This part carries the foam pad of a wheelchair's left armrest. Positions are from its front end, its centreline and its underside; "out" is away from the user.

- It rests on two upright rods, 11 mm out, 164 and 274 mm back, each with an M6 thread in its top.
- A steel rib 3 mm thick, rising from 5 mm in front to 28 at 132 mm back and sloping off behind the rear rod, is welded on top along the centreline, from 34 to 320 mm back.
- The pad, 400 mm long, 70 wide and 56 high, hides the part. Two ST4.2 screws hold it from below, 15 mm out, 54 and 324 mm back.
- A flat cap closes the pad's front. It needs an M5 thread 12 mm in and 30 mm up, and two M3 threads 10 mm in, 19 and 41 mm up.
- Load: 750 N down, even at the front end.
- 250 a year.

At the front rod the load's moment is 750 × 164 = 123 N m. A plain 48 × 6 plate would see 427 MPa, beyond S355 as well. Together with the welded rib, and with the rod's hole taken off, the section modulus is about 910 mm³, and the rib's top edge sees 135 MPa. The worst place is nearer the front, where the rib is low: about 180 MPa.

The cap needs threads in an upright face, so I fold the front end up 45 mm instead of welding on a tab. The inside radius is 10 mm, and 6 mm of thickness is enough for the M5 and M3 threads. The plate runs 370 mm back, 30 short of the pad, and its 48 mm width leaves foam on both sides.

It is laser-cut from S355 and folded; the holes for the pad and cap are drilled after that. Its edges are chamfered, and it is powder-coated with the rib.

CAD program (build123d, mm):

```python
"""Left arm plate."""

import math
from build123d import *

PLATE = 6
LINK = 8
CLEAR = {3: 3.4, 4: 4.5, 5: 5.5, 6: 6.6, 8: 8.5, 10: 10.5}
TAPPING_CLEAR = 4.8
PLAY = 0.25
OUTER_X = 200  # from the wheelchair's middle to the inner face of the bracket that carries the armrest
ARM_FLANGE = 1.5
ARM_EYE_X = OUTER_X + PLATE + ARM_FLANGE + 2 * PLAY
ARM_BAR = 20
ARM_BAR_X = ARM_EYE_X + LINK + ARM_BAR / 2
GUIDE_D = 22
GUIDE_Y = (-190, -80)
ROD_X = ARM_BAR_X + ARM_BAR / 2 + GUIDE_D / 2
ARM_PAD_X = 236
ARM_PAD_FRONT = -354
ARM_PAD_L = 400
ARM_PLATE_W, ARM_PLATE_T, ARM_TAB_H, ARM_TAB_R, END_SCREW = 48, 6, 45, 10, (12, 30)
END_PINS = [(10, 19), (10, 41)]  # two small screws beside it
BASE_SCREWS = [(15, 54), (15, 324)]
UP = (Align.CENTER, Align.CENTER, Align.MIN)
Y = Vector(0, 1, 0)
Z = Vector(0, 0, 1)


def swung(point, angle, about=(0, 0)):
    """A point turned by an angle about the origin, then moved by `about`."""
    c, s = math.cos(math.radians(angle)), math.sin(math.radians(angle))
    return (about[0] + point[0] * c - point[1] * s, about[1] + point[0] * s + point[1] * c)


def strip(start, heading, t, moves):
    """The section of a folded strip along its middle line: a number is a straight, (angle, inside radius) a bend to the left."""
    at, sides = start, ([], [])
    for move in moves:
        if isinstance(move, tuple):
            angle, r = move[0], math.copysign(move[1] + t / 2, move[0])
            centre = swung((0, r), heading, at)
            for edges, off in zip(sides, (t / 2, -t / 2)):
                edges.append(Edge.make_three_point_arc(*(swung((0, off - r), heading + angle * k / 2, centre) for k in range(3))))
            heading += angle
            at = swung((0, -r), heading, centre)
        else:
            for edges, off in zip(sides, (t / 2, -t / 2)):
                edges.append(Edge.make_line(swung((0, off), heading, at), swung((move, off), heading, at)))
            at = swung((move, 0), heading, at)
    ends = [Edge.make_line(sides[0][0] @ 0, sides[1][0] @ 0), Edge.make_line(sides[0][-1] @ 1, sides[1][-1] @ 1)]
    return Face(Wire(sides[0] + sides[1] + ends))


def drill(at, along, d, depth):
    """A hole in the part that is being built."""
    with Locations(Plane(at, z_dir=along)):
        Cylinder(d / 2, depth, align=UP, mode=Mode.SUBTRACT)


ROD_SEATS = [(ROD_X - ARM_PAD_X, y - ARM_PAD_FRONT) for y in GUIDE_Y]
side = 1

t = ARM_PLATE_T
section = strip((t / 2, ARM_TAB_H), -90, t, [ARM_TAB_H - ARM_TAB_R - t, (90, ARM_TAB_R), ARM_PAD_L - 30 - ARM_TAB_R - t])
with BuildPart() as part:
    extrude(Plane.YZ * section, ARM_PLATE_W / 2, both=True)
    for x, y in ROD_SEATS:
        drill((side * x, y, 0), Z, CLEAR[6], t)
    for x, y in BASE_SCREWS:
        drill((side * x, y, 0), Z, TAPPING_CLEAR, t)
    drill((-side * END_SCREW[0], 0, END_SCREW[1]), Y, 5, t)
    for x, z in END_PINS:
        drill((-side * x, 0, z), Y, 3, t)

result = part.part
```
